This pinion is the first gear behind a small toy motor. Take all distances from the front face of the motor's can, along its shaft.

The shaft is 2 mm steel, knurled, and ends at 9. The motor's boss, 6.1 across, ends at 1.6. The pinion drives an acetal crown wheel at 4:1. That wheel has 32 face teeth of module 0.5, and its axis crosses the shaft's at right angles at 15.5. Its teeth lie between 6.5 and 7.6, and hang from a face 2.72 above the shaft's axis down to 1.62. They are cut for a 20° involute pinion with a profile shift of +0.2, and they already give the 0.2 of backlash. A fixed post begins at 12.9.

The motor reaches about 9,400 rpm unloaded and stalls at 2 mN·m. Greased, indoors. 100,000 a year.

A ratio of 4:1 to 32 teeth makes this an 8-tooth pinion of module 0.5. The load is small: 2 mN·m at the 2 mm pitch radius is 1 N on a tooth. PA6 is tough enough to be pressed on a knurled shaft and runs well against acetal.

The teeth have full thickness, since the crown gives the backlash. They are 5.15 across the tips, which leaves 0.15 under the crown's face. They are 4.5 long for a crown only 1.1 wide, so the mesh stays full if the pinion is pressed on a little too far or too short.

A flange, 5.2 across and 1.5 thick, faces the motor. The mould parts there and the gate sits on it, which keeps flash and stub off the teeth. The bore is 1.98 with a lead-in. The weak place is the wall between bore and tooth root, just under 0.5.

CAD program (FreeCAD, mm):

```python
"""Motor pinion. z = 0 faces the motor and lies 3 from the front of its can, so that the far end is flush with the shaft's."""

import math
import FreeCAD as App
import Part
from FreeCAD import Vector

KNURL_FIT = 0.02  # interference of a shaft before its knurl adds about 0.2
MODULE, SHIFT = 0.5, 0.2
MOTOR_TEETH = 8
ADDENDUM, REACH, CLEARANCE = 0.95, 0.75, 0.15  # addendum of the pinion and reach of the crown in modules
SHAFT_D = 2
Z = Vector(0, 0, 1)


def sin(degrees):
    return math.sin(math.radians(degrees))


def cos(degrees):
    return math.cos(math.radians(degrees))


def tan(degrees):
    return math.tan(math.radians(degrees))


def lead_in(at, way, d, size=0.3):
    """Feature: a chamfer at the mouth of a hole."""
    length = size + 0.1
    return Part.makeCone(d / 2 + size, d / 2 + size - length, length, at, way)


def involute(degrees):
    return tan(degrees) - math.radians(degrees)


def half_tooth(module, teeth, shift, r):
    """Half the angle that a 20 degree involute tooth fills at radius r, in radians."""
    pitch = module * teeth / 2
    at_pitch = module * (math.pi / 2 + 2 * shift * tan(20)) / (2 * pitch)
    return at_pitch + involute(20) - involute(math.degrees(math.acos(min(pitch * cos(20) / r, 1))))


def spur_teeth(z, teeth, shift, width, addendum, dedendum, module=MODULE):
    """Feature: spur teeth from z upward; one points along +x."""
    pitch = module * teeth / 2
    root, tip = pitch - module * (dedendum - shift), pitch + module * (addendum + shift)
    start = max(root, pitch * cos(20))
    middle = 0.6 * start + 0.4 * tip

    def at(k, way, r):
        angle = 360 * k / teeth + way * math.degrees(half_tooth(module, teeth, shift, r))
        return Vector(r * cos(angle), r * sin(angle), z)

    edges = []
    for k in range(teeth):
        if start > root:
            edges.append(Part.makeLine(at(k, -1, root), at(k, -1, start)))
        edges.append(Part.Arc(at(k, -1, start), at(k, -1, middle), at(k, -1, tip)).toShape())
        edges.append(Part.makeLine(at(k, -1, tip), at(k, 1, tip)))
        edges.append(Part.Arc(at(k, 1, tip), at(k, 1, middle), at(k, 1, start)).toShape())
        if start > root:
            edges.append(Part.makeLine(at(k, 1, start), at(k, 1, root)))
        edges.append(Part.makeLine(at(k, 1, root), at(k + 1, -1, root)))
    return Part.Face(Part.Wire(edges)).extrude(Z * width)


def crown_pinion(z, width):
    """Feature: the pinion of a crown mesh; the crown's teeth give all the backlash."""
    return spur_teeth(z, MOTOR_TEETH, SHIFT, width, ADDENDUM, REACH + SHIFT + CLEARANCE / MODULE)


def pressed_bore(z0, z1, d=SHAFT_D):
    at = Vector(0, 0, z0)
    bore = Part.makeCylinder((d - KNURL_FIT) / 2, z1 - z0, at, Z)
    return bore.fuse(lead_in(at, Z, d - KNURL_FIT, 0.2))


pinion = crown_pinion(1.5, 4.5)
pinion = pinion.fuse(Part.makeCylinder(5.2 / 2, 1.5))
pinion = pinion.cut(pressed_bore(0, 6))

result = pinion.removeSplitter()
Part.show(result)
```
